- Stiffens a body's front wall where a removable nose, about 70 kg, is screwed on. One on each side; 40 a year.
- Datum: top of the lower cage rail. The upper rail's underside is 766 mm above it.
- The post stands against the back of the 2 mm wall.
- M5 screws go in from behind at 60, 280, 500 and 720 mm, through post and wall into nuts in the nose.
- On rough ground the outer screws push or pull with up to 450 N, the inner ones with 150 N; the upper pair acts against the lower.
- A hand with a key must reach the screws from inside the body.

The 2 mm wall would flex under the nose if it took the screws alone. An angle post behind it leads their forces to the two rails.

I fold it from 3 mm S235: a 40 mm face against the wall and a 35 mm flange backward. The screw forces largely cancel as a couple, and the greatest bending is 430 N x 60 mm = 26 N m, or about 27 MPa. A closed tube would be stiffer, but its rear wall would hide the screws. The angle leaves them open from behind.

The post is 766 mm long and is welded to both rails and the wall. Its four holes are 7 mm for M5, so that the nose can be shifted by a millimetre to line up. Both sides use the same piece, not a mirrored pair.

The model, in CadQuery:

```python
"""Nose post. Carries the nose's screws to the rails above and below.
Heights count from the ground; the top of the lower rail, the brief's datum, is at z = 1490."""

import cadquery as cq

LOOSE = {5: 7, 6: 8, 8: 10, 10: 12}  # screw holes in panels and feet
CAGE_TOP = 2296
TUBE = 40
BRACKET_T = 3
MEZZANINE_Z = 1470
NOSE_SCREW_Z = (1550, 1770, 1990, 2210)

foot = MEZZANINE_Z + TUBE / 2
bend = 2 * BRACKET_T  # outer radius; the inner one is the sheet's thickness

post = (
    cq.Workplane("XY", origin=(0, 0, foot))
    .moveTo(0, TUBE / 2)
    .lineTo(0, -TUBE / 2 + bend)
    .tangentArcPoint((bend, -TUBE / 2), relative=False)
    .lineTo(35, -TUBE / 2)
    .lineTo(35, -TUBE / 2 + BRACKET_T)
    .lineTo(bend, -TUBE / 2 + BRACKET_T)
    .tangentArcPoint((BRACKET_T, -TUBE / 2 + bend), relative=False)
    .lineTo(BRACKET_T, TUBE / 2)
    .close()
    .extrude(CAGE_TOP - TUBE - foot)
)
holes = (
    cq.Workplane("YZ")
    .pushPoints([(0, z) for z in NOSE_SCREW_Z])
    .circle(LOOSE[5] / 2)
    .extrude(BRACKET_T)
)

result = post.cut(holes)
```
